When a carton gripper's jaw goes down beside a stack, its outer face can scrape along other cartons, and this piece takes the rubbing near the jaw's lower edge. It lies on a flat aluminium plate 9.53 mm thick with two M5 threads 130 mm apart; from the midpoint between them, the plate's lower edge is 37 mm below, ribs that stand out 16 mm at their foot and more higher up begin 20 mm above, a rubber buffer 8 mm high ends 132 mm to one side, and a stay 9.53 mm thick begins about 160 mm to the other. Contact is light but comes with many cartons in dry dust, and 1,600 are needed a year.

The strip should slide on card without marking it and wear before the jaw does. Acetal does both, and routing from 12 mm sheet needs no mould.

At 240 × 32 mm it fills most of the free length. It ends 12 mm short of the buffer and stays 4 mm under the ribs. The corners are rounded by 14 mm, of which the bevel leaves 4 mm at the face, so none digs into a carton.

Two 6 mm holes take M5 × 12 button screws, which reach 6 mm into the plate. The extra width lets the plastic grow with heat. A counterbore 11 mm wide and 6 mm deep at each hole puts the heads 3.25 mm below the face.

The thickness of 12 mm comes from what stands beside the strip. On a plain 6 mm strip the screw heads would stand 2.75 mm above it, the buffer 2 mm and the stay 3.5 mm, so a carton pressed flat against the jaw would rub on those before the acetal, and countersinking would cure only the heads. At 12 mm the strip stands 2.5 mm above the stay and 4 mm above the buffer.

The lower edge leads into the card as the jaw goes down, and would catch it if it were square. So a 10 mm bevel at 45 degrees runs all round. That leaves only 2 mm of each edge square, within the rounding of a carton's edge, and a face of 220 × 12 mm. Beside each counterbore 0.5 mm of that face remains, on a rim that widens to 6.5 mm at the counterbore's floor. A router cuts all this from sheet in one clamping.

Even so, the strip guards only the lowest 57 mm of the jaw. A carton that stands higher beside it meets the ribs first, which no strip below them can prevent, so the robot's program must keep the jaw clear of such cartons.

The model, in CadQuery:

```python
"""Rubbing strip."""

import cadquery as cq

CLEAR = {3: 3.4, 4: 4.5, 5: 5.5, 6: 6.6, 8: 9, 10: 11, 12: 13.5, 16: 17.5, 20: 22, 24: 25}
STRIP = (240, 32, 12)  # it must stand above the stay, which is 9.53 thick
STRIP_HOLES = 130
STRIP_CORNER, STRIP_BEVEL = 14, 10  # the bevel runs all round, and leaves corners of 4 at the face
HEAD_SINK = (11, 6)  # counterbores for the screws' heads: diameter, depth

result = (
    cq.Workplane("XY")
    .box(*STRIP, centered=(True, True, False))
    .edges("|Z")
    .fillet(STRIP_CORNER)
    .faces(">Z")
    .edges()
    .chamfer(STRIP_BEVEL)
    .faces(">Z")
    .workplane(origin=(0, 0, STRIP[2]))
    .pushPoints([(side * STRIP_HOLES / 2, 0) for side in (-1, 1)])
    .cboreHole(CLEAR[5] + 0.5, *HEAD_SINK)
)
```
